The upper run of a mower's rubber track rests on a small roller. A pair of these parts holds that roller above the track beam, one at each end of its axle. All heights are from the roller's axis.

- The beam's flat top lies 114 mm below.
- The axle is 65.5 mm long. One M6 bolt with 12 mm washers clamps it between the pair, whose inner faces stand 66 mm apart.
- The track's inner surface runs 30 mm above the axis. Its guide horns hang down to 10 mm above it, within 27 mm of the middle.
- The pair carries 70 N downwards, and 100 N sideways with shocks.
- Wet grass and mud.
- Needed: 800 a year.

Loads are small, so the part is a flat plate: 6 mm S235, laser-cut, with no bend. It tapers from 84 mm at the foot to 28 mm at the top. The long foot gives the weld length and keeps the plate upright.

Sideways is its weak direction. Half of 100 N at 114 mm is 5.7 N m, and the root's modulus is 84 × 6² / 6 = 504 mm³, so the stress is 11 MPa.

The top ends 14 mm above the axis. That leaves 16 mm under the track and still puts more than 10 mm of steel over the 6.6 mm bolt hole. With the inner face 33 mm from the middle, the guide horns pass with 6 mm to spare. The top corners are rounded by 10 mm, in case the track sags onto them.

The model, in CadQuery:

```python
"""Stand."""

import cadquery as cq

CLEAR = {3: 3.4, 4: 4.5, 5: 5.5, 6: 6.6, 8: 9, 10: 11, 12: 13.5, 16: 17.5}  # clearance holes, ISO 273
CARRIER = (-51, 314)
BEAM_TOP = 200
STAND_T = 6
STAND_FOOT = 84
STAND_TOP = 34

low = BEAM_TOP - CARRIER[1]
stand = (
    cq.Workplane("XY")
    .polyline([
        (-STAND_FOOT / 2, low),
        (STAND_FOOT / 2, low),
        (STAND_TOP / 2 - 3, 14),
        (3 - STAND_TOP / 2, 14),
    ])
    .close()
    .extrude(STAND_T / 2, both=True)
    .edges("|Z").edges(">Y")
    .fillet(10)
    .faces(">Z").workplane(origin=(0, 0, 0))
    .hole(CLEAR[6])
)

result = stand
```
